- Fixed foot of a robot arm with 166 kg payload: holds the swivel reducer, with cables coiled inside.
- Datum: underside and swivel axis.
- Floor side: eight M20 at (±345, ±235) and (±235, ±345); 16 mm pins at (0, ±370).
- Reducer: 400 mm pilot, seat at height 205, sixteen M12 on 430 mm.
- Grease pan: same pilot, seat facing down at 170, eight M8 on 424 mm.
- Stop rail: seat at 165, M16 at (−184, ±211) and (−213, ±233); takes 120 kN at radius 298.
- Limit blocks: twelve M16 on 576 mm, at 165.
- Connector box at −x, seat at 35; its cables enter here.
- Sheet-metal fork pocket at +x: four M8 on 568 mm, at 165; the program calls them box screws.
- Fitters must reach the coil from +x and +y.
- Lifted by four M20 eye bolts.
- Overturning moment 20 kN m.
- 1,200 a year.

A drum on a broad foot joins the reducer to the floor screws and leaves the middle free for cables. Its wall is 14 mm on 586 mm outside diameter. At 20 kN m the full ring carries 20 × 10⁶ / (π × 286² × 14) = 6 MPa. The cable window and two 190 × 80 mm hand holes take about a third of its girth, so there is ample strength left.

This closed shape, with a porch for the cables and a shelf under the stop rail, suits ductile iron cast in sand round a body core. Walls are drafted, and machined faces carry 4 mm of stock.

The foot is 800 mm across with cut corners. Its pads rise to 35 mm under the screws and eye bolts. A collar lifts the reducer's seat 40 mm above the deck. The 400 mm bore runs right through the collar, so reducer and grease pan share one centre.

CAD program (CadQuery, mm):

```python
"""Base."""

import math
import cadquery as cq

CENTRE = ((0, 0),)


def polar(radius, angle, centre=(0, 0)):
    return centre[0] + radius * math.cos(math.radians(angle)), centre[1] + radius * math.sin(math.radians(angle))


def ring(diameter, count, start=0):
    return [polar(diameter / 2, start + 360 * k / count) for k in range(count)]


def clusters(diameter, middles, count, step):
    return [polar(diameter / 2, middle + step * (k - (count - 1) / 2)) for middle in middles for k in range(count)]


def grid(first, second):
    return [(u, v) for u in first for v in second]


def about(centre, points):
    return [(centre[0] + u, centre[1] + v) for u, v in points]


PITCH = {3: 0.5, 4: 0.7, 5: 0.8, 6: 1, 8: 1.25, 10: 1.5, 12: 1.75, 16: 2, 20: 2.5}
CLEAR = {3: 3.4, 4: 4.5, 5: 5.5, 6: 6.6, 8: 9, 10: 11, 12: 13.5, 16: 17.5, 20: 22}  # ISO 273
SINK = {5: 10, 6: 11, 8: 15, 10: 18, 12: 20, 16: 26, 20: 42}
LEAD_IN = 0.5
ZERO_HOLE = (8, 10)  # reamed here and in the part that turns above; a two-pin gauge enters both with the swivel at 0 to set its encoder
STOCK = 4  # on machined faces of castings
BLEND = 4  # inside corners of castings
PAD_CORNER = 11
TOOLING_HOLE = 8  # the base is screwed to the machine's table through these
DRILL_POINT, JIG_POINT = 140, 118


class FOOT_DOWEL:
    d = 16
    head = 10
    at = grid((0,), (-370, 370))


class SWIVEL_GEAR:
    pilot = 400
    seat = -90
    case_bolts = ring(430, 16, 11.25)


class BASE:
    foot = 800
    foot_cut = 150
    foot_thick = 20
    pad = (210, 105)
    pad_out = 400
    pad_top = 35
    drum = 586
    wall = 14
    lip = 612
    lip_under = 135
    deck = 165
    collar = 480
    collar_foot = 510
    pan_seat = 170
    pan_room = 470
    window = (200, 85)
    window_z = 82
    tray_pad = (32, 260)
    tray_x = -379
    porch = -335
    shelf_under = 128
    deck_holes = clusters(538, (0, 180), 2, 36)
    foot_holes = grid((-370, 370), (-155, 155))


class HAND_HOLE:
    size = (190, 80)
    at = (0, 80)
    face = 310
    pad = (-118, 118, 8, 142)
    bolts = grid((-105, 105), (-28, 28))


SWIVEL_FACE = 295
SWIVEL_SEAT = SWIVEL_FACE + SWIVEL_GEAR.seat
FOOT_BOLTS = grid((-345, 345), (-235, 235)) + grid((-235, 235), (-345, 345))
EYES = grid((-292, 292), (-292, 292))
EYE_SIZE = 20  # DIN 580
PAN_BOLTS = ring(424, 8, 22.5)  # centred by a spigot in the reducer's pilot bore


class DRAIN:  # lets the swivel's old grease out through the collar
    face = 244
    flat = (60, 30)
    at = [(0, 179)]


class BOX:
    half = 180
    bolts = clusters(568, (0,), 4, 18)


class TRAY:
    bolts = [(-371, -110), (-371, 110), (-386, -45), (-386, 45)]
    earth = [(-379, -82)]


class CRUSH:
    length = 80
    angle = 20


class WAY:
    radius = 298
    travel = 17


class RAIL:
    wide = 76
    angle = CRUSH.angle + WAY.travel
    beyond = CRUSH.length / 2 + 38
    corner = 12


RAIL_BOLTS = [polar(58, way * (RAIL.angle + 90), polar(r, way * RAIL.angle)) for r, way in grid((274, 311), (-1, 1))]
LIMIT_HOLES = clusters(576, (82.5, 277.5), 6, 15)  # M16, for the blocks with which a cell narrows the swivel, ISO 10218-1


class PLUG:  # DIN 908
    size = 10
    pitch = 1
    length = 8


def facing(side, level=0, at=(0, 0)):
    """The plane that looks toward a side such as "+Y", at that level on the axis and over the point "at"."""
    axis = "XYZ".index(side[1])
    way = 1 if side[0] == "+" else -1
    return cq.Plane(
        origin=(*at[:axis], level, *at[axis:]),
        xDir=(0, 1, 0) if axis == 0 else (1, 0, 0),
        normal=tuple(way * (k == axis) for k in range(3)),
    )


def tile(size, corner):
    return cq.Sketch().rect(*size).vertices().fillet(corner)


def span(u0, u1, v0, v1, corner, start, end):
    """A bar along x between those limits in y and z, its long edges rounded."""
    return (
        cq.Workplane("YZ", origin=(start, (u0 + u1) / 2, (v0 + v1) / 2))
        .rect(u1 - u0, v1 - v0)
        .extrude(end - start)
        .edges("|X")
        .fillet(corner)
    )


def opening(size, corner, at, start, end):
    (wide, high), (u, v) = size, at
    return span(u - wide / 2, u + wide / 2, v - high / 2, v + high / 2, corner, start, end)


def spun(points):
    """A solid of revolution about z through points (radius, z)."""
    return cq.Workplane("XZ").polyline(points).close().revolve()


def point_length(d, angle=DRILL_POINT):
    return d / 2 / math.tan(math.radians(angle / 2))


# Each feature gives its top, its places and the metal that it takes away, hanging from z = 0 at its top.
def pad(size, top, floor, at):
    return top, at, cq.Workplane().rect(*size).extrude(-abs(top - floor)).edges("|Z").fillet(PAD_CORNER)


def rim(d, inner, top, floor):
    return top, CENTRE, cq.Workplane().circle(d / 2).circle(inner / 2).extrude(-abs(top - floor))


def bored(d, top, floor, at=CENTRE, fit=False, tip=0):
    r, depth = d / 2, abs(top - floor)
    mouth = [(r + LEAD_IN, 0), (r, -LEAD_IN)] if fit else [(r, 0)]
    return top, at, spun([(0, 0), *mouth, (r, -depth), (0, -depth - tip)])


def drilled(d, top, floor, at, fit=False, point=DRILL_POINT):
    return bored(d, top, floor, at, fit, point_length(d, point))


def tapped(size, top, depth, at, drill=None, pitch=None):
    pitch = pitch or PITCH[size]
    core, deep = round(size - pitch, 1), drill or depth + 2 * pitch
    return top, at, spun([(0, 0), (size / 2, 0), (size / 2, -depth), (core / 2, -depth), (core / 2, -deep), (0, -deep - point_length(core))])


def machine(body, cuts):
    """Cuts the features of each side out of the body."""
    for side, features in cuts.items():
        for top, places, tool in features:
            tools = [tool.val().moved(cq.Location(facing(side, top, at))) for at in places]
            body = body.cut(cq.Compound.makeCompound(tools))
    return body


def drum():
    inner, bore = BASE.drum / 2 - BASE.wall, SWIVEL_GEAR.pilot / 2 - STOCK
    points = [(inner + 4, -STOCK), (BASE.drum / 2 + 4, -STOCK), (BASE.drum / 2, BASE.lip_under), (BASE.lip / 2, BASE.lip_under), (BASE.lip / 2 - 1, BASE.deck + STOCK),
              (BASE.collar_foot / 2, BASE.deck + STOCK), (BASE.collar / 2, SWIVEL_SEAT + STOCK), (bore - 2, SWIVEL_SEAT + STOCK), (bore, BASE.pan_seat - STOCK),
              (BASE.pan_room / 2 + 2, BASE.pan_seat - STOCK), (BASE.collar_foot / 2, BASE.deck - 20), (inner, BASE.deck - 20)]
    section = cq.Sketch().polygon([*points, points[0]])
    for number, radius in ((2, 6), (3, 4), (11, 10)):
        corner = cq.selectors.NearestToPointSelector((*points[number], 0))
        section = section.reset().vertices(corner).fillet(radius)
    return cq.Workplane("XZ").placeSketch(section.reset()).revolve()


def rail_shelf():
    grow = 1
    inner, outer = WAY.radius - RAIL.wide / 2 - grow, WAY.radius + RAIL.wide / 2 + grow

    def end(r, way):
        return polar(r, 180 + way * (RAIL.angle + math.degrees(math.asin((RAIL.beyond + grow) / r))))

    return (
        cq.Workplane("XY", origin=(0, 0, BASE.shelf_under))
        .moveTo(*end(inner, -1))
        .threePointArc((-inner, 0), end(inner, 1))
        .lineTo(*end(outer, 1))
        .threePointArc((-outer, 0), end(outer, -1))
        .close()
        .extrude(BASE.deck + STOCK - BASE.shelf_under)
        .edges("|Z")
        .fillet(RAIL.corner + grow)
    )


def base_casting():
    half, cut, draft = BASE.foot / 2, BASE.foot / 2 - BASE.foot_cut, 2
    inner = BASE.drum / 2 - BASE.wall
    outline = [(half, -cut), (half, cut), (cut, half), (-cut, half), (-half, cut), (-half, -cut), (-cut, -half), (cut, -half), (half, -cut)]
    base = (
        cq.Workplane("XY", origin=(0, 0, -STOCK))
        .placeSketch(cq.Sketch().polygon(outline).vertices().fillet(30))
        .extrude(BASE.foot_thick + STOCK, taper=draft)
    )
    foot_pad = (
        cq.Workplane("XY", origin=(BASE.pad_out, 0, 0))
        .placeSketch(tile(BASE.pad[::-1], 26))
        .extrude(BASE.pad_top + STOCK, taper=draft)
    )
    for turn in (45, 135, 225, 315):
        base = base.union(foot_pad.rotate((0, 0, 0), (0, 0, 1), turn))
    tray_pad = (
        cq.Workplane("XY", origin=(BASE.tray_x, 0, 0))
        .placeSketch(tile(BASE.tray_pad, 15))
        .extrude(BASE.pad_top + STOCK, taper=draft)
    )
    base = base.union(tray_pad)
    foot_top = base.faces("|Z").faces(">Z[-2]").val()
    base = base.newObject([edge for wire in foot_top.innerWires() for edge in wire.Edges()]).fillet(BLEND)

    # the porch that leads the harnesses from the connector box
    porch = span(-BOX.half, BOX.half, BASE.foot_thick / 2, BASE.deck + STOCK, BLEND, BASE.porch, -inner / 2).cut(
        span(BASE.wall - BOX.half, BOX.half - BASE.wall, -BASE.foot_thick, BASE.lip_under, 10, BASE.porch, -inner / 2)
    )
    room = cq.Workplane("XY", origin=(0, 0, -STOCK)).circle(inner + BASE.wall / 2).extrude(BASE.deck + 2 * STOCK)
    base = base.union(porch).cut(room).union(drum()).union(rail_shelf())

    hand_pad = span(*HAND_HOLE.pad, 6, inner / 2, HAND_HOLE.face).cut(room)
    hand_hole = opening(HAND_HOLE.size, 30, HAND_HOLE.at, inner / 2, HAND_HOLE.face)
    for turn in (0, 90):
        base = base.union(hand_pad.rotate((0, 0, 0), (0, 0, 1), turn))
        base = base.cut(hand_hole.rotate((0, 0, 0), (0, 0, 1), turn))
    return base.cut(opening(BASE.window, 25, (0, BASE.window_z), -BASE.lip / 2, -inner + 20))


HAND_HOLE_SCREWS = tapped(6, HAND_HOLE.face, 12, about(HAND_HOLE.at, HAND_HOLE.bolts))
BASE_CUTS = {
    "-Z": [bored(960, -STOCK, 0),  # mounting face
           bored(BASE.pan_room, BASE.pan_seat - STOCK, BASE.pan_seat),  # grease pan seat
           drilled(FOOT_DOWEL.d, 0, FOOT_DOWEL.head + 1, FOOT_DOWEL.at, True, JIG_POINT),  # dowels
           tapped(8, BASE.pan_seat, 18, PAN_BOLTS)],  # grease pan screws
    "+Z": [bored(BASE.collar + 20, SWIVEL_SEAT + STOCK, SWIVEL_SEAT),  # reducer seat
           bored(SWIVEL_GEAR.pilot, SWIVEL_SEAT, BASE.pan_seat - 1, fit=True),  # reducer pilot
           rim(2 * (WAY.radius + STOCK) + RAIL.wide, BASE.collar_foot + 8, BASE.deck + STOCK, BASE.deck),  # deck
           pad((BASE.tray_pad[0] + 12, BASE.tray_pad[1] + 12), BASE.pad_top + STOCK, BASE.pad_top, [(BASE.tray_x - 5, 0)]),  # tray pad
           pad(DRAIN.flat, SWIVEL_SEAT, BASE.deck + STOCK, [(0, DRAIN.face + DRAIN.flat[1] / 2)]),  # drain flat
           bored(SINK[20], BASE.pad_top + STOCK, BASE.pad_top, FOOT_BOLTS + EYES),  # washer and eye seats
           drilled(CLEAR[20], BASE.pad_top, -1, FOOT_BOLTS),  # foot screws
           tapped(EYE_SIZE, BASE.pad_top, BASE.pad_top + 5, EYES),  # eye bolts
           tapped(12, SWIVEL_SEAT, 24, SWIVEL_GEAR.case_bolts),  # reducer screws
           tapped(8, BASE.deck, 15, BOX.bolts),  # box screws
           tapped(16, BASE.deck, 27, [(-x, y) for x, y in RAIL_BOLTS]),  # rail screws
           tapped(16, BASE.deck, 20, LIMIT_HOLES),  # limit blocks
           tapped(8, BASE.pad_top, 16, TRAY.bolts),  # tray screws
           tapped(6, BASE.pad_top, 15, TRAY.earth)],  # earth screw
    "+Y": [tapped(PLUG.size, DRAIN.face, PLUG.length + 3, DRAIN.at, DRAIN.face - SWIVEL_GEAR.pilot / 2 + 2, PLUG.pitch),  # grease ports
           drilled(ZERO_HOLE[0], DRAIN.face, DRAIN.face - ZERO_HOLE[1], [(0, SWIVEL_SEAT - 10)], True),  # zeroing hole
           HAND_HOLE_SCREWS],
    "+X": [HAND_HOLE_SCREWS]}
BASE_TOOLING = {"+Z": [drilled(TOOLING_HOLE, BASE.deck + STOCK, BASE.shelf_under - 1, BASE.deck_holes),
                       drilled(TOOLING_HOLE, BASE.foot_thick, -STOCK - 1, BASE.foot_holes)]}

base = base_casting()
base = machine(base, BASE_TOOLING)
base = machine(base, BASE_CUTS)

result = base
```
